- Ties together the two side cheeks of a sweeping pickup, above its rotor, and supports what is screwed on there.
- Datum: rotor axis, mid-width. The rotor sweeps a radius of 157.9.
- Cheeks: inner faces at x ±401.
- Top cover: underside 227 above the axis; M8 screws at x ±366, straight above it.
- Front panel: its flange stands upright 20 ahead of the axis; M6 screws at x ±100 and ±320, 210 up.
- A scraping strip 25 high hangs below, on M6 screws at x ±100 and ±300. It must clear the rotor.
- Two rails meet the rear side, 20 behind the axis.
- Load: 1,000 N from a hoof on the cover.
- Wet dung, daily hosing. 25 a year.

Three pieces are screwed on from three sides, and rails are welded to the fourth. A square tube offers all four faces with one saw cut at each end.

It is 304 stainless, 40 × 40 × 4 and 802 long, welded between the cheeks and pickled with them. With its top at 227 its underside lies at 187. The strip then ends at 162, 4.1 clear of the rotor.

Taken as simply supported, 1,000 N at mid-span gives 200 Nm. With its rounded corners the modulus is about 5,900 mm³, so the stress is 34 MPa.

The inside can't be reached with a spanner once the ends are welded, so the screws go into blind rivet nuts: 11 mm holes for M8 and 9 mm for M6. Each hole goes through one wall only.

The model, in CadQuery:

```python
"""Front tube. The origin is its centre, 207 above the rotor axis; -y points ahead.
HOOD_Z, TUBE_Z and PANEL_SCREW_Z are heights above the floor, where the rotor axis lies at 160."""

import cadquery as cq

RIVET_D = {5: 7, 6: 9, 8: 11}  # bodies of flush rivet nuts
TUBE = 40
TUBE_WALL = 3
TUBE_R = 4.5
CHEEK_X = 401
HOOD_Z = 387
TUBE_Z = HOOD_Z - TUBE / 2
CROSS_WALL = 4
FRONT_TUBE_BOLTS = (-366, 366)
PANEL_SCREW_Z = (141, 370)
PANEL_TOP_SCREWS = (-320, -100, 100, 320)
STRIPPER_SCREWS = (-300, -100, 100, 300)


def box_tube(length, wall, w=TUBE, h=TUBE):
    """A square or rectangular tube along x."""
    outer = cq.Workplane("XY").box(length, w, h).edges("|X").fillet(TUBE_R + wall - TUBE_WALL)
    inner = (
        cq.Workplane("XY")
        .box(length, w - 2 * wall, h - 2 * wall)
        .edges("|X")
        .fillet(TUBE_R - TUBE_WALL)
    )
    return outer.cut(inner)


bolt_holes = (
    cq.Workplane("XY", origin=(0, 0, TUBE / 2))
    .pushPoints([(x, 0) for x in FRONT_TUBE_BOLTS])
    .circle(RIVET_D[8] / 2)
    .extrude(-CROSS_WALL)
)
panel_holes = (
    cq.Workplane("XZ", origin=(0, -TUBE / 2, 0))
    .pushPoints([(x, PANEL_SCREW_Z[1] - TUBE_Z) for x in PANEL_TOP_SCREWS])
    .circle(RIVET_D[6] / 2)
    .extrude(-CROSS_WALL)
)
stripper_holes = (
    cq.Workplane("XY", origin=(0, 0, -TUBE / 2))
    .pushPoints([(x, 0) for x in STRIPPER_SCREWS])
    .circle(RIVET_D[6] / 2)
    .extrude(CROSS_WALL)
)

result = box_tube(2 * CHEEK_X, CROSS_WALL).cut(bolt_holes).cut(panel_holes).cut(stripper_holes)
```
